Design the rear closure of a 63 mm bore air cylinder, which is also its main mounting face. Measure from the centre of the outer face, z towards the barrel, with the port at +Y.

The barrel ends at z = 14; it is 79 mm square, with a 63 mm bore, a 1 mm lead-in and M5 threads at (±17.5, ±33.5). Behind each of the cap's four mounting holes it has a void of 11.5 mm, and in two of these a guide rod comes to z = 23.1 in the hardest blow. A rubber stop ring, 42 × 25 and 4 thick with a foot of 46 × 1, has its crown at z = 18. In the hardest blow, 11 kN, the piston's 58 mm flange reaches z = 16.6. Behind it come a nut, 21.8 mm across, and the rod's end, which reaches z = 5.6.

The machine holds the cap by four M8 bolts at (±28.25, ±28.25) and a centring boss of 18 mm, 2 long. Air enters by a G1/8 port at up to 10 bar, 0 to 80 °C. Switch leads pass at ±16 on both X sides and ±8 underneath. Make 2,000 a year.

The nut decides this cap. It needs a room of 23 mm down to z = 5, which clears the rod's end by 0.6 mm in the hardest blow. The boss's recess, 18 mm and 2.5 deep, comes from the other side and leaves a 2.5 mm floor. At 10 bar that floor sees about 0.75 × 1.0 × 11.5² / 2.5² = 16 MPa, small for 6061-T6.

The outline is milled from flat bar, and the round seats are turned. A 62.95 mm spigot centres the cap, and its groove squeezes a 1.5 mm O-ring by 23 % beyond the bore's lead-in. The spigot's face is dished by 1 mm for the piston's flange. The stop ring snaps under a lip of 0.5 mm.

The M8 threads run through all 14 mm, for full engagement. The bolts may reach to z = 20 at most, 3 mm short of the guide rods. A 5 mm drilling takes air from the port to the dish, outside the stop ring. Four counterbored M5 screws, about 5 kN each, outlast the 11 kN blow.

The part in FreeCAD (millimetres):

```python
"""Rear cap."""

import math
import FreeCAD as App
import Part
from FreeCAD import Vector

BORE = 63  # H8, honed
SIDE = 79.6
CORNER_R = 10
EDGE_BREAK = 0.3
SLOT_W = 5.6
SLOT_DEPTH = 6.5
SLOT_FLOOR_R = 2.2  # the cutter's corner: so short a slice is milled, not extruded
SLOT_LIP_R = 0.6
SIDE_SLOT_AT = 16
UNDER_SLOT_AT = 8
CHANNEL_DEPTH = 5.8
CHANNEL_FLOOR_W = 10.4
CHANNEL_FLANK = 30  # degrees from square
CHANNEL_FLOOR_R = 2.2  # cutter's corner
CHANNEL_LIP_R = 1.5
MOUNT_SQUARE = 56.5  # ISO 21287, bore 63
MOUNT_THREAD = 8  # M8, ISO 21287
SCREW_SPAN_X, SCREW_SPAN_Y = 35, 67
CAP_T = 14
CAP_SCREW_HOLE, CAP_SCREW_SINK_D = 5.5, 9.5
CAP_SCREW_SINK = 6
SPIGOT_D, SPIGOT_L = 62.95, 3.5  # centres the cap in the bore
DISH_D, DISH_L = 58.6, 1  # in the spigot's face; the piston's flange dips into it when the bumper gives
CAP_TOP = CAP_T + SPIGOT_L
CAP_FLOOR = CAP_TOP - DISH_L
CAP_GROOVE_D, CAP_GROOVE_W = 60.7, 2  # squeezes the cord by 23 %
CAP_GROOVE_AT = 0.5  # from the joint face, so that the ring's crown lies past the bore's lead-in
PORT_D = 9.728
PORT_AT = CAP_T / 2
PORT_MOUTH_D = 10.2
PORT_THREAD_L, PORT_DRILL, PORT_DRILL_L = 8, 8.8, 15
AIRWAY_D, AIRWAY_AT, AIRWAY_L = 5, 26.5, 9.5  # from the dish into the port
DRILL_POINT = 140
NUT_ROOM_D, NUT_ROOM_L = 23, 11.5
REAR_RECESS_D, REAR_RECESS_L = 18, 2.5  # H11 centring recess
BUMPER_SEAT_D, BUMPER_SEAT_L = 45, 2.5  # leaves the ring room to bulge, and stiffens it once that is filled
BUMPER_BEAD, BUMPER_BEAD_T = 0.5, 1
BUMPER_FOOT_D = BUMPER_SEAT_D + 2 * BUMPER_BEAD
BUMPER_BACK = CAP_FLOOR - BUMPER_SEAT_L
UP, DOWN = Vector(0, 0, 1), Vector(0, 0, -1)


def corners(across, high=None):
    return [(sx * across / 2, sy * (high or across) / 2) for sx, sy in ((1, 1), (-1, 1), (-1, -1), (1, -1))]


CAP_SCREWS = corners(SCREW_SPAN_X, SCREW_SPAN_Y)
MOUNTS = corners(MOUNT_SQUARE)


def tan(degrees):
    return math.tan(math.radians(degrees))


def slot_points(at):
    """Corners (x, y, radius) of a sensor slot in the +X face."""
    face, floor = SIDE / 2, SIDE / 2 - SLOT_DEPTH
    low, high = at - SLOT_W / 2, at + SLOT_W / 2
    return [(face, low, SLOT_LIP_R), (floor, low, SLOT_FLOOR_R), (floor, high, SLOT_FLOOR_R), (face, high, SLOT_LIP_R)]


def channel_points():
    """Corners (x, y, radius) of the channel in the +X face."""
    face, floor = SIDE / 2, SIDE / 2 - CHANNEL_DEPTH
    foot = CHANNEL_FLOOR_W / 2
    mouth = foot + CHANNEL_DEPTH * tan(CHANNEL_FLANK)
    return [(face, -mouth, CHANNEL_LIP_R), (floor, -foot, CHANNEL_FLOOR_R), (floor, foot, CHANNEL_FLOOR_R), (face, mouth, CHANNEL_LIP_R)]


def rounded_polygon(points):
    """A face through (point, radius) corners, each rounded to its radius."""
    arcs = []
    for i, (p, r) in enumerate(points):
        back = (points[i - 1][0] - p).normalize()
        ahead = (points[(i + 1) % len(points)][0] - p).normalize()
        half = back.getAngle(ahead) / 2
        reach = r / math.tan(half)
        middle = p + (back + ahead).normalize() * (r / math.sin(half) - r)
        arcs.append((p + back * reach, middle, p + ahead * reach))
    edges = []
    for i, (start, middle, end) in enumerate(arcs):
        edges.append(Part.Arc(start, middle, end).toShape())
        edges.append(Part.LineSegment(end, arcs[(i + 1) % len(arcs)][0]).toShape())
    return Part.Face(Part.Wire(edges))


def block_outline():
    """Outline of the cap: six sensor slots and two channels."""
    side = slot_points(-SIDE_SLOT_AT) + channel_points() + slot_points(SIDE_SLOT_AT)
    under = slot_points(-UNDER_SLOT_AT) + slot_points(UNDER_SLOT_AT)
    points = []
    for way, notches in ((0, side), (90, []), (180, side), (270, under)):
        turn = App.Rotation(UP, way)
        for x, y, r in notches + [(SIDE / 2, SIDE / 2, CORNER_R)]:
            points.append((turn.multVec(Vector(x, y, 0)), r))
    return rounded_polygon(points)


def mouth_chamfer(d, at, way):
    """The room of the edge break at a hole's mouth; the hole runs along `way`."""
    return Part.makeCone(d / 2 + EDGE_BREAK, d / 2, EDGE_BREAK, at, way)


def blind_thread(d, thread_l, core, core_l, lead, at, way):
    """The room of a blind tapped hole along `way`, with its chamfer and the core drill's point."""
    point = core / 2 / tan(DRILL_POINT / 2)
    return [
        Part.makeCylinder(core / 2, core_l, at, way),
        Part.makeCone(core / 2, 0, point, at + way * core_l, way),
        Part.makeCylinder(d / 2, thread_l, at, way),
        Part.makeCone(d / 2 + lead, d / 2, lead, at, way),
    ]


def cut_all(shape, tools):
    for tool in tools:
        shape = shape.cut(tool)
    return shape.removeSplitter()


def cap_blank():
    """The cap before its nut room, centring recess and M8 holes: outline, spigot with its O-ring groove, dish, bumper seat, screw holes, port and airway. The outer face is z = 0."""
    block = block_outline().extrude(Vector(0, 0, CAP_T))
    block = block.makeChamfer(EDGE_BREAK, [e for e in block.Edges if e.BoundBox.ZMax < 0.01])

    spigot = Part.makeCylinder(SPIGOT_D / 2, SPIGOT_L, Vector(0, 0, CAP_T))
    spigot = spigot.makeChamfer(EDGE_BREAK, [e for e in spigot.Edges if e.BoundBox.ZMin > CAP_TOP - 0.01])
    cap = block.fuse(spigot).removeSplitter()

    groove_at = Vector(0, 0, CAP_T + CAP_GROOVE_AT)
    groove = Part.makeCylinder(BORE / 2, CAP_GROOVE_W, groove_at)
    groove = groove.cut(Part.makeCylinder(CAP_GROOVE_D / 2, CAP_GROOVE_W, groove_at))

    tools = [
        groove,
        Part.makeCylinder(DISH_D / 2, DISH_L, Vector(0, 0, CAP_FLOOR)),
        Part.makeCylinder(BUMPER_SEAT_D / 2, BUMPER_SEAT_L, Vector(0, 0, BUMPER_BACK)),
        Part.makeCylinder(BUMPER_FOOT_D / 2, BUMPER_BEAD_T, Vector(0, 0, BUMPER_BACK)),
        mouth_chamfer(BUMPER_SEAT_D, Vector(0, 0, CAP_FLOOR), DOWN),
    ]
    for x, y in CAP_SCREWS:
        tools.append(Part.makeCylinder(CAP_SCREW_HOLE / 2, CAP_TOP, Vector(x, y, 0)))
        tools.append(Part.makeCylinder(CAP_SCREW_SINK_D / 2, CAP_SCREW_SINK, Vector(x, y, 0)))
    tools += blind_thread(PORT_D, PORT_THREAD_L, PORT_DRILL, PORT_DRILL_L, (PORT_MOUTH_D - PORT_D) / 2,
                          Vector(0, SIDE / 2, PORT_AT), Vector(0, -1, 0))
    tools.append(Part.makeCylinder(AIRWAY_D / 2, AIRWAY_L, Vector(0, AIRWAY_AT, CAP_FLOOR), DOWN))
    return cut_all(cap, tools)


rooms = [
    Part.makeCylinder(REAR_RECESS_D / 2, REAR_RECESS_L),
    mouth_chamfer(REAR_RECESS_D, Vector(0, 0, 0), UP),
    Part.makeCylinder(NUT_ROOM_D / 2, NUT_ROOM_L, Vector(0, 0, CAP_FLOOR), DOWN),
    mouth_chamfer(NUT_ROOM_D, Vector(0, 0, BUMPER_BACK), DOWN),
]
for x, y in MOUNTS:
    rooms.append(Part.makeCylinder(MOUNT_THREAD / 2, CAP_TOP, Vector(x, y, 0)))
    rooms.append(mouth_chamfer(MOUNT_THREAD, Vector(x, y, 0), UP))

result = cut_all(cap_blank(), rooms)
Part.show(result)
```
